Joins a bought plastic omniwheel to a gearmotor shaft. Twelve a year.

Datum: the retaining ring on the shaft, 8 mm across, which the hub butts against. The shaft is 6 mm and reaches 14.5 mm beyond the ring. Its last 12 mm have a flat, 5.5 mm from the opposite side.

The wheel's inner face is 1 mm from the datum. Its bore starts 12.4 mm wide for 2 mm, then is 12 mm with a flat 5.5 mm from the axis, up to 18 mm from the datum. Beyond that a 10 mm hole runs on to 25 mm. A 2.2 mm hole for a hex key enters from the rim, 7.5 mm from the datum, opposite the bore's flat.

Peak torque is 0.38 N m, and up to 108 N presses on the wheel. The wheel must come off the motor with one small key; hub and wheel stay together.

A screw that is undone between matches needs a metal thread, so the hub is turned from 303 stainless, which cuts freely and does not rust.

The seat is 12.09 mm across, a press fit in the plastic bore, and a 14 × 1 mm flange stops it at the wheel's face. A flat milled 5.5 mm from the axis matches the bore's. It drives the wheel, and it also turns the cross hole to face the wheel's key hole.

That cross hole takes an M3 grub screw 7.5 mm from the inner end, where it meets the shaft's flat. The wall there is 3 mm, so a screw 3 mm long lies wholly inside and does not catch the plastic.

The bore is 6.03 mm for a close slide on the shaft and 16 mm deep, 1.5 mm more than the shaft reaches. The hub therefore seats on the ring. A 9.4 mm nose runs on into the wheel's 10 mm hole.

A smooth seat would not surely keep hub and wheel together. The wheel is nylon, which grows by some 0.6% as it takes up moisture: 0.07 mm on this bore, out of a press of 0.09 mm, and creep eases the rest. The seat therefore has a fine diamond knurl from 10 to 15 mm from the inner end, 12.2 to 12.3 mm across its tips, rolled before the flat is milled. The tips reach 0.1 to 0.15 mm into the nylon, of which moisture takes back less than 0.04 mm. The program draws the knurl as a plain band across its tips.

The part in build123d (millimetres):

```python
"""Wheel hub."""

from math import radians, tan
from build123d import *

LEAD_IN = 0.4
DRILL_CONE = 0.5 / tan(radians(118 / 2))  # a drill's point, in diameters
WHEEL_R = 91
FACE_R = 74
DRUM_L = 22
RING_T = 0.45
PLAY = 0.05
DRIVE = dict(box=DRUM_L, boss=6, shaft=21, can_d=33, can_l=28, cap=2, hub=(10, 2.5), tags=22, core=(22, 11), spindle=2)
HUB_FLAT = 5.5
HUB_FLAT_FROM = 2.5
HUB_D, HUB_PRESS, HUB_L, HUB_FLANGE_D, HUB_FLANGE_T = 12, 0.09, 22.5, 14, 1
HUB_SEAT_L = 16
HUB_KNURL, HUB_KNURL_D = (10, 15), 12.25  # fine diamond knurl, drawn as a plain band across its tips
HUB_NOSE_D = 9.4
HUB_BORE, HUB_BORE_L, HUB_DRILL, HUB_DRILL_L, HUB_DIMPLE_D = 6.03, 16, 5.8, 16.8, 3
HUB_Z = FACE_R + DRIVE["boss"] + PLAY + RING_T - WHEEL_R
GRUB_D = 3
GRUB_Z = -3
UP = (Align.CENTER, Align.CENTER, Align.MIN)
DOWN = (Align.CENTER, Align.CENTER, Align.MAX)

with BuildPart() as hub:
    Cylinder((HUB_D + HUB_PRESS) / 2, HUB_SEAT_L, align=UP)
    chamfer(hub.edges().filter_by(GeomType.CIRCLE).sort_by(Axis.Z)[-1], LEAD_IN)
    Cylinder(HUB_NOSE_D / 2, HUB_L, align=UP)
    Cylinder(HUB_FLANGE_D / 2, HUB_FLANGE_T, align=UP)
    chamfer(hub.edges().filter_by(GeomType.CIRCLE).sort_by(Axis.Z)[-1], LEAD_IN)
    with Locations((0, 0, HUB_KNURL[0])):
        Cylinder(HUB_KNURL_D / 2, HUB_KNURL[1] - HUB_KNURL[0], align=UP)
    with Locations(Rot(180, 0, 0)):
        CounterSinkHole(HUB_BORE / 2, HUB_BORE / 2 + LEAD_IN, HUB_BORE_L, 90)
        Hole(HUB_DRILL / 2, HUB_DRILL_L)
    with Locations((0, 0, HUB_DRILL_L)):
        Cone(HUB_DRILL / 2, 0, DRILL_CONE * HUB_DRILL, align=UP, mode=Mode.SUBTRACT)
    with Locations((0, 0, HUB_L)):
        Cone(0, HUB_DIMPLE_D / 2, HUB_DIMPLE_D / 2, align=DOWN, mode=Mode.SUBTRACT)
    with Locations(Pos(0, 0, GRUB_Z - HUB_Z) * Rot(-90, 0, 0)):
        Cylinder(GRUB_D / 2, HUB_D, align=UP, mode=Mode.SUBTRACT)
    with Locations((0, -HUB_FLAT, HUB_FLAT_FROM)):
        Box(HUB_D, HUB_D, HUB_L, align=(Align.CENTER, Align.MAX, Align.MIN), mode=Mode.SUBTRACT)

result = hub.part
```
